- A thin layer that links a piezo blade's tip to the rocker of a panning camera head.
- Datum: the rocker's axis, at mid height; x toward the blade, in mm.
- Rocker: bonded on the minus side as far as x = −0.65; 2.6 high up to x = −0.35, 1.7 high beyond.
- Second axis: at x = 0.55. Between the axes a stiff plate can be bonded on.
- Tip plate: bonded beyond the second axis to x = 1.35; 2.6 high up to x = 0.85, then narrowing to 1.0. The blade's tenon ends inside it.
- Angles: about 32° at the first axis, about 3° at the second.
- Force along x: 0.09 N, both ways.
- Resistance at the first axis: 1.5 µN m at most at full angle.
- No play. Dry air. 20 a year.

Two hinges and three bonded areas in one piece of film leave no joint that could have play. I cut it by laser from 7.5 µm PET.

Each hinge is bare film 0.16 mm long and 2.6 mm high, centred on its axis. At E = 3.5 GPa the first one resists with about 1.1 µN m at 32°. Both stand 0.12 N before they buckle, against the 0.09 N of a blocked blade.

Between the hinges, 0.39 mm of film is left for the stiff plate. That plate is essential: bare from end to end, the link would be 0.71 mm of loose film and buckle at 0.025 N.

At both ends the film takes the outline of what it is glued to, for the largest bond. It has no slot at the blade. The tenon ends inside the tip plate, so the film can run whole across it.

CAD program (build123d, mm):

```python
"""Link film."""

from build123d import *

plate_t = 0.2
hinge_t = 0.0075
pan_y = -3.9
link_l = 0.55
tip_flexure_y = pan_y + link_l
flexure_gap, flexure_h = 0.16, 2.6  # the films buckle at 0.11 N or more, so a held head stalls the blade; full pan bends them 1.3%, 2% at the root
blade_y = -2.9
root_h = 1.7
frame_h = root_h
tab_flare, tab_w, tab_h = -0.15, 0.35, 1.0
web_y = -4.25
rocker_out = 0.1


def mirrored(half):
    """The corners of an outline that is symmetric about X, from those of its upper half."""
    return [*[(x, -y) for x, y in half], *half[::-1]]


def rocker_outline():
    """The area glued to the rocker, from the first hinge to the rocker's far end, where it is less high."""
    web = web_y - pan_y
    with BuildSketch() as rocker:
        Polygon(*mirrored([(web - plate_t - rocker_out, frame_h / 2), (web, frame_h / 2), (web, flexure_h / 2), (-flexure_gap / 2, flexure_h / 2)]), align=None)
    return rocker.sketch


def tab_outline():
    """The area glued to the tip plate; it narrows away from the second hinge."""
    with BuildSketch() as tab:
        Polygon(*mirrored([(tip_flexure_y - blade_y + flexure_gap / 2, flexure_h / 2), (tab_flare, flexure_h / 2), (tab_w, tab_h / 2)]), align=None)
    return tab.sketch


with BuildPart() as film:
    with BuildSketch():
        add(rocker_outline())
        with Locations((link_l / 2, 0)):
            Rectangle(link_l + flexure_gap, flexure_h)
        with Locations((blade_y - pan_y, 0)):
            add(tab_outline())
    extrude(amount=hinge_t)

result = film.part
```
